Please design the threaded neck through which a drone's 10 L pesticide tank is filled. It stands on the tank's flat top over a 62 mm hole in a 3 mm HDPE wall, on a rounded spout 96 mm wide, and must become one tight piece with the tank. With the tank's top face as datum, its rim is to be 24.5 mm up. The cap that screws on has an M70 x 4 internal thread running from 2.9 to 17.4 mm below the rim, where its skirt ends. Its sponge gasket, 56 mm inside and 71 outside, presses on the rim. Users fill from a can or a hose and tighten the cap by hand. Only 500 are needed each year.

The neck has to weld to an HDPE tank, so it is HDPE too. A round piece can be spin welded, and at 500 a year I turn it rather than pay for a mould with a threaded cavity.

A flange 80 mm across and 3 mm thick gives the weld its area. Below it a 61.8 mm spigot drops into the 62 mm hole and centres the neck while it spins.

The bore is 58 mm, as wide as the wall allows: under the thread's root, 64.4 mm across, 3.2 mm of plastic is left. The rim is then a flat ring for the gasket.

The thread runs from the rim to 9 mm above the tank, with a relief below it where the tool runs out. The cap engages about 12.6 mm of it, three turns, and its skirt ends 4 mm above the flange, so the gasket always closes first. A 2 mm chamfer at the rim helps the coarse thread start.

CAD program (build123d, mm):

```python
"""Filler neck."""

from build123d import *

TANK_WALL = 3
FILLER_D = 70
FILLER_PITCH = 4
FILLER_H = 24.5
NECK_WALL, NECK_FLANGE, NECK_FLANGE_T, NECK_SPIGOT = 6, 5, 3, 2
RUN_OUT = 1.5  # pitches: the relief behind the neck's thread


def broken(points):
    """An outline of (radius, height); a third number breaks that corner by so much."""
    out = []
    for k, point in enumerate(points):
        here = Vector(*point[:2])
        if len(point) == 2:
            out.append(point)
        else:
            for other in (points[k - 1], points[(k + 1) % len(points)]):
                spot = here + (Vector(*other[:2]) - here).normalized() * point[2]
                out.append((spot.X, spot.Y))
    return out


def section(points, axis="Z"):
    """The half section of a round piece, for revolving about that axis."""
    with BuildSketch(Plane.XZ if axis == "Z" else Plane.XY) as half:
        Polygon(*[point if axis == "Z" else point[::-1] for point in broken(points)], align=None)
    return half.sketch


def neck_profile(thread, pitch, height):
    """A threaded neck; its flange is spin-welded to the tank at z = 0."""
    bore, major, root, flange = thread / 2 - NECK_WALL, thread / 2, thread / 2 - 0.7 * pitch, thread / 2 + NECK_FLANGE
    spigot, relief = bore + NECK_SPIGOT - 0.1, NECK_FLANGE_T + RUN_OUT * pitch
    return [(bore, -TANK_WALL), (spigot, -TANK_WALL, 0.5), (spigot, 0), (flange, 0), (flange, NECK_FLANGE_T, 0.5), (major, NECK_FLANGE_T), (root, NECK_FLANGE_T), (root, relief),
            (major, relief), (major, height, pitch / 2), (bore, height, 0.3)]


thread = FILLER_D
pitch = FILLER_PITCH
height = FILLER_H

with BuildPart() as piece:
    revolve(section(neck_profile(thread, pitch, height)), Axis.Z)

result = piece.part
```
